In a motor-mounted drive, the power board runs at about 96 °C. This part screens the other boards from it, carries the control board and leads heat into the box. 3,000 a year.

Datum: the plane where three M3 spacers from the power board end; positions (across, up) from the axis, seen from behind.

- Spacers: (25.5, -25), (25.5, -2.5) and (-25.5, -25). Behind the part, four carry the supply board, the fourth at (-25.5, -2.5).
- Box: a slot in each side wall, 1.9 high, centred 12.25 up, from 31.5 to 34.5 across. The part slides in from behind.
- Control board: underside 23.5 up, on four 12 mm clinch posts with 4.2 mm shanks, pressed in from below until flush, at ±24 across, 7.4 and 35.4 behind the datum.
- Its plugs sit underneath, 29 to 39 behind and within 20 of the middle; their leads come up from below.
- Other leads pass at ±32.3 across, up to 2.2 thick, below the slots.

Aluminium sheet spreads heat, and one bend gives both a screen and a shelf. So it is 1.5 mm 5052, which bends without cracking, laser-cut; the four post holes are drilled to size.

The upright leg is 60 mm wide, which leaves 1.2 mm to the leads at its sides. It reaches from 30 mm below the axis to the shelf, 13 mm above, and has four 3.4 mm holes for the spacers.

The shelf runs 41.4 mm back and widens to 68 mm. Each edge then lies 2.5 mm deep in its slot with 0.2 mm of play above and below, which thermal paste fills. That is the way out for the control board's heat.

A notch 39 mm wide, open at the back from 14 mm behind the datum, lets the leads rise to their plugs. It leaves an arm of 14.5 mm on each side for the posts. The nearest post hole is 2.3 mm clear of the bend.

Clinch posts of this size want about 6 mm from the hole's centre to an edge, or the edge bulges and the post holds less. At ±24 the rear two would have only 4.5 mm to the notch, and a 41 mm shelf would leave them 5.6 mm to the back. So these two stand at ±25.5 and the shelf is 41.4 mm long, which gives them 6 mm both ways. The front two stay at ±24, because the shelf is still narrow there and leaves them just 6 mm at the side. The control board's designer is asked to move that board's rear two holes out by 1.5 mm each, to ±25.5. With its holes at ±24 the board does not fit these posts, so this must be agreed before either part is made.

CAD program (FreeCAD, mm):

```python
"""Heat shield. Parts the power stage from the other boards. Its shelf carries the control board, and gives their heat to the box's rails through paste"""

import math

import FreeCAD as App
import Part
from FreeCAD import Vector

FLANGE_T = 10
HOUSING_L = 110
TRANSITION_L = 43.5
X_HOUSING = -FLANGE_T
X_TRANSITION = X_HOUSING - HOUSING_L
X_PLATE = X_TRANSITION - TRANSITION_L
CLEAR = {2.5: 2.9, 3: 3.4, 4: 4.5}
BOARD_T = 1.6
SHORT_SPACER = 10
LONG_SPACER = 30
SPACERS = [(-25.5, -25), (-25.5, -2.5), (25.5, -25)]
FOURTH_SPACER = (25.5, -2.5)  # behind the heat shield only: ahead of it the phase leads pass. All four are listed as seen from the front, and flipped for the holes
X_POWER = X_PLATE - SHORT_SPACER
X_CARRIER = X_POWER - BOARD_T - LONG_SPACER
CARRIER_T, CARRIER_W, CARRIER_FOOT, CARRIER_TOP, CARRIER_L = 1.5, 60, -30, 13, 41.4
SHELF_W, SHELF_FROM, SHELF_NOTCH = 68, 7, (39, 14)  # the notch's width, and where it starts
POST_D = 4.2
X_CONTROL = -221.5
CONTROL_HOLES = [(x, side * y) for x, y in ((9, 24), (-19, 25.5)) for side in (-1, 1)]  # the rear two stand further out, 6 from the notch


def outline(points, origin, u, v):
    """A closed outline; a third number is that corner's radius."""
    places = [origin + u * p[0] + v * p[1] for p in points]
    corners = []
    for i, p in enumerate(points):
        at = places[i]
        if len(p) == 2:
            corners.append((at, None, at))
            continue
        r = p[2]
        a = (places[i - 1] - at).normalize()
        b = (places[(i + 1) % len(places)] - at).normalize()
        half = a.getAngle(b) / 2
        reach = r / math.tan(half)
        middle = at + (a + b).normalize() * (r / math.sin(half) - r)
        corners.append((at + a * reach, middle, at + b * reach))
    edges = []
    for i, (start, middle, end) in enumerate(corners):
        edges.append(Part.LineSegment(corners[i - 1][2], start).toShape())
        if middle is not None:
            edges.append(Part.Arc(start, middle, end).toShape())
    return Part.Face(Part.Wire(edges))


def bored(shape, places, d, z0, z1):
    return shape.cut([Part.makeCylinder(d / 2, z1 - z0, Vector(x, y, z0)) for x, y in places])


def flipped(places):
    return [(-u, v) for u, v in places]


CARRIER_POSTS = [(-y, X_CARRIER - X_CONTROL - x) for x, y in CONTROL_HOLES]  # across, and from the upright leg's face
CARRIER_R = 2


def shelf_points(start):
    """The shelf's outline from one side of the bend to the other, as (across, from the upright leg's face)."""
    notch, floor = SHELF_NOTCH
    side = [(CARRIER_W / 2, start), (CARRIER_W / 2, SHELF_FROM, 1), (SHELF_W / 2, SHELF_FROM + CARRIER_R, CARRIER_R), (SHELF_W / 2, CARRIER_L, CARRIER_R),
            (notch / 2, CARRIER_L, CARRIER_R), (notch / 2, floor, CARRIER_R)]
    return side + [(-p[0], *p[1:]) for p in side[::-1]]


t, under = CARRIER_T, CARRIER_TOP - CARRIER_T
section = [(CARRIER_FOOT, 0), (CARRIER_TOP, 0, 2 * t), (CARRIER_TOP, 3 * t), (under, 3 * t), (under, t, t), (CARRIER_FOOT, t)]
carrier = outline(section, Vector(-CARRIER_W / 2, 0, 0), Vector(0, 1, 0), Vector(0, 0, 1)).extrude(Vector(CARRIER_W, 0, 0))
foot_corners = [e for e in carrier.Edges
                if abs(e.CenterOfMass.y - CARRIER_FOOT) < 0.01 and abs(e.CenterOfMass.z - t / 2) < 0.01]
carrier = carrier.makeFillet(CARRIER_R, foot_corners)
carrier = bored(carrier, flipped([*SPACERS, FOURTH_SPACER]), CLEAR[3], 0, t)

shelf = outline(shelf_points(3 * t), Vector(0, CARRIER_TOP, 0), Vector(1, 0, 0), Vector(0, 0, 1)).extrude(Vector(0, -t, 0))
shelf = shelf.cut([Part.makeCylinder(POST_D / 2, t, Vector(x, CARRIER_TOP, z), Vector(0, -1, 0)) for x, z in CARRIER_POSTS])

result = carrier.fuse(shelf).removeSplitter()
Part.show(result)
```
